- Right wall and main beam of a belt conveyor, 1,800 mm long from roller axis to roller axis.
- Datum: lower inner edge at mid-length; u outward, v up, y toward discharge.
- Four cross members meet the inner face at y = ±260 and ±780 mm; M6 screws at v = 113, 13 mm either side, heads to be hidden.
- Roller holders slide inside at v = 80: 43.6 mm high, 18.9 mm thick, with a 21.6 mm rib showing inward. Belt tension: 980 N.
- Their adjusters need spanner access from outside at y = −594 and 672, and M5 screws at v = 64 and 96.
- Belt guide: 1.5 mm sheet, hooked over at v = 213 (centre of the bend: v = 211), hook 4 mm wide inside. A 4 mm silicone cord, pressed in from the inner face over the hook, keeps it down.
- Stand: M8 T-nuts underneath, u = 12.5.
- End caps: 4 mm pins at u = 10, v = 165; M5 screws 28 and 50 mm from each end, v = 17.5.
- Bending at the stand: 200 N m.
- 85 °C, oil.
- 100 a year, plus 100 left walls of the same section.

Folded sheet would need a channel, hooks and nut strips welded along 1,800 mm. One aluminium extrusion has them all in its section, and 200 lengths a year pay for the die.

- **Beam:** 220 × 25 mm, hollow. At that depth, 200 N m puts only about 1 kN into the top and bottom edges. Above v = 130 the outer face curves inward.
- **Holder channel:** 44 × 19.3 mm with a 22 mm mouth, which gives the holders 0.4 mm of play.
- **Guide lip:** 2.8 mm thick, so the 4 mm hook slides on with 0.6 mm each side.
- **Slots:** one underneath for the T-nuts. In the outer one, 11 mm counterbores sink the M6 heads to its floor, 9.75 mm deep, so a strip can cover them.
- **Windows:** two of 53 × 43 mm, cut through the outer wall only, give access to the adjusters.

A bore in the section takes the caps' pins; the M5 threads are tapped into solid metal above the bottom slot. The wall is anodised.

The model, in FreeCAD:

```python
"""Right side."""

import math

import FreeCAD as App
import Part
from FreeCAD import Vector

SLOT8 = (8.2, 4.5, 12.25, 20, 9)  # slot I8
SLOT6 = (6.2, 3, 9.75, 16.3, 7)  # slot I6
CLEAR = {4: 4.5, 5: 5.5, 6: 6.6, 8: 9, 10: 11, 16: 17.5}  # clearance holes
CORE = {4: 3.3, 5: 4.2, 6: 5, 8: 6.8, 10: 8.5, 20: 18.5}  # tapping drills
PITCH = {4: 0.7, 5: 0.8, 6: 1, 8: 1.25, 10: 1.5, 16: 2, 20: 1.5}  # M20 is a fine thread
LENGTH = 1800
SIDE_T = 25
SIDE_H = 220
CROWN_V, CROWN_R, TOP_R = 130, 250, 3
WALL, FLOOR_V = 2.7, 23
SCREW_WAY = 7  # a chamber that a screw crosses is narrower than its head
AXIS_V = 80
STRIP_V = 113
CHANNEL_H, CHANNEL_MOUTH, CHANNEL_LIP = 44, 22, 3
HEM_R = 2
HEM_V = 211
HEM_L = 4.5
GROOVE_MOUTH = 4.2
HEM_PLAY = 0.6  # on each side of the lip and behind the hem: the guide slides on over the tolerances of die and brake
DOWEL = (10, 165)
CROSS_YS = (-780, -260, 260, 780)
CROSS_PORT_Y = 13
TAIL_WINDOW, DRIVE_WINDOW = 306, 228  # from the roller axes
COVER_R = 4
WINDOW_W, WINDOW_H, FRAME_HEAD_ROOM = 53, 43, 11
TONGUE_SCREWS = (28, 50)
TONGUE_SCREW_V = 17.5
TONGUE_THREAD = 12
DOWEL_D = 4
DOWEL_PLAY = 0.1
WINDOW_YS = (TAIL_WINDOW - LENGTH / 2, LENGTH / 2 - DRIVE_WINDOW)
GUIDE_T = 1.5
LIP_T, GROOVE_BACK = 2 * (HEM_R - HEM_PLAY), 2 * HEM_R + GUIDE_T + HEM_PLAY
GROOVE_FLOOR, GROOVE_ROOF = HEM_V - HEM_L - HEM_PLAY, HEM_V + HEM_R + GROOVE_MOUTH
ABUTMENT_SCREW_V = 16
SIDES = (1, -1)
X, Y = Vector(1, 0, 0), Vector(0, 1, 0)


def at(x, z):
    """A point of the section at the near end of the profile."""
    return Vector(x, -LENGTH / 2, z)


def bar(edges):
    """A closed section, extruded over the whole length."""
    return Part.Face(Part.Wire(edges)).extrude(Y * LENGTH)


def area(x0, x1, z0, z1):
    """A rectangular bar between two pairs of coordinates."""
    return Part.makeBox(x1 - x0, LENGTH, z1 - z0, at(x0, z0))


def rod(radius, x, z):
    """A round bar over the whole length."""
    return Part.makeCylinder(radius, LENGTH, at(x, z), Y)


def t_slot(slot):
    """A profile slot, with its mouth at the origin and its floor toward +z."""
    mouth, lip, floor, wide, flat = slot
    half = [(mouth / 2, 0), (mouth / 2, lip), (wide / 2, lip), (wide / 2, floor - (wide - flat) / 2), (flat / 2, floor)]
    points = [at(x, z) for x, z in half + [(-x, z) for x, z in reversed(half)]]
    return bar(Part.makePolygon(points + points[:1]).Edges)


def blind_thread(d, depth):
    """What drill and tap take out of a blind hole that runs from the origin toward -z."""
    drilled = depth + 2 * PITCH[d]
    tip = 0.3 * CORE[d]
    thread = Part.makeCylinder(d / 2, depth, Vector(0, 0, -depth))
    core = Part.makeCylinder(CORE[d] / 2, drilled, Vector(0, 0, -drilled))
    point = Part.makeCone(0, CORE[d] / 2, tip, Vector(0, 0, -drilled - tip))
    return thread.multiFuse([core, point]).removeSplitter()


def side_outline(inset=0.0):
    """The outside of the side profile, or what lies inset within it."""
    top, right = SIDE_H - inset, SIDE_T - inset
    crown_r = CROWN_R - inset
    top_r = 0 if inset else TOP_R
    crown_x = SIDE_T - CROWN_R
    end = math.asin((top - top_r - CROWN_V) / (crown_r - top_r))  # where the crown ends
    top_x = crown_x + (crown_r - top_r) * math.cos(end)

    def crown(angle):
        return at(crown_x + crown_r * math.cos(angle), CROWN_V + crown_r * math.sin(angle))

    edges = Part.makePolygon([at(top_x, top), at(inset, top), at(inset, inset), at(right, inset), at(right, CROWN_V)]).Edges
    edges.append(Part.Arc(at(right, CROWN_V), crown(end / 2), crown(end)).toShape())
    if top_r:
        middle = (end + math.pi / 2) / 2
        through = at(top_x + top_r * math.cos(middle), top - top_r + top_r * math.sin(middle))
        edges.append(Part.Arc(crown(end), through, at(top_x, top)).toShape())
    return bar(edges)


def side_profile():
    low, high = AXIS_V - CHANNEL_H / 2, AXIS_V + CHANNEL_H / 2
    dowel_x, dowel_v = DOWEL
    chambers = Part.makeCompound([
        area(0, SIDE_T, FLOOR_V, low - WALL),
        area(0, SIDE_T - SLOT6[2] - WALL, STRIP_V - SCREW_WAY / 2, STRIP_V + SCREW_WAY / 2),
        area(0, SIDE_T, STRIP_V + SLOT6[3] / 2 + WALL, GROOVE_FLOOR - WALL),
    ])
    chambers = chambers.common(side_outline(WALL))
    chambers = chambers.cut([
        area(dowel_x - SIDE_T, dowel_x + SIDE_T, dowel_v - WALL / 2, dowel_v + WALL / 2),
        rod(DOWEL_D / 2 + WALL, dowel_x, dowel_v),
    ])

    profile = side_outline().cut(chambers)
    profile = profile.cut([
        rod((DOWEL_D + DOWEL_PLAY) / 2, dowel_x, dowel_v),
        t_slot(SLOT8).translated(Vector(SIDE_T / 2, 0, 0)),
        t_slot(SLOT6).rotated(Vector(0, 0, 0), Y, -90).translated(Vector(SIDE_T, 0, STRIP_V)),
        area(CHANNEL_LIP, SIDE_T - WALL, low, high),  # channel of the roller holders
        area(0, CHANNEL_LIP, AXIS_V - CHANNEL_MOUTH / 2, AXIS_V + CHANNEL_MOUTH / 2),
        area(0, GROOVE_BACK, GROOVE_FLOOR, GROOVE_ROOF),  # groove of the guide's hem
    ])

    # the lip that it hangs on
    x0, x1, lip_v = HEM_PLAY, HEM_PLAY + LIP_T, HEM_V + HEM_PLAY
    lip = Part.makePolygon([at(x0, lip_v), at(x0, GROOVE_FLOOR), at(x1, GROOVE_FLOOR), at(x1, lip_v)]).Edges
    lip.append(Part.Arc(at(x1, lip_v), at(HEM_R, lip_v + LIP_T / 2), at(x0, lip_v)).toShape())
    return profile.fuse(bar(lip)).removeSplitter()


def window(y):
    """A window through the outer wall, with rounded corners."""
    box = Part.makeBox(WALL, WINDOW_W, WINDOW_H, Vector(SIDE_T - WALL, y - WINDOW_W / 2, AXIS_V - WINDOW_H / 2))
    return box.makeFillet(COVER_R, [e for e in box.Edges if abs(e.Length - WALL) < 1e-6])


side = side_profile()

holes = []
for cross_y in CROSS_YS:
    for e in SIDES:
        y = cross_y + e * CROSS_PORT_Y
        holes.append(Part.makeCylinder(CLEAR[6] / 2, SIDE_T, Vector(0, y, STRIP_V), X))
        # the seam of the counterbore lies in the mouth of the slot
        head = Part.makeCylinder(FRAME_HEAD_ROOM / 2, SLOT6[2], Vector(SIDE_T - SLOT6[2], y, STRIP_V), X)
        holes.append(head.rotated(Vector(0, y, STRIP_V), X, 90))
side = side.cut(holes).removeSplitter()

side = side.cut([window(y) for y in WINDOW_YS])

holes = []
for y in WINDOW_YS:
    for e in SIDES:
        holes.append(Part.makeCylinder(CLEAR[5] / 2, CHANNEL_LIP, Vector(0, y, AXIS_V + e * ABUTMENT_SCREW_V), X))
thread = blind_thread(5, TONGUE_THREAD).rotated(Vector(0, 0, 0), Y, -90)
for y in TONGUE_SCREWS:
    for e in SIDES:
        holes.append(thread.translated(Vector(0, e * (LENGTH / 2 - y), TONGUE_SCREW_V)))

result = side.cut(holes).removeSplitter()
Part.show(result)
```
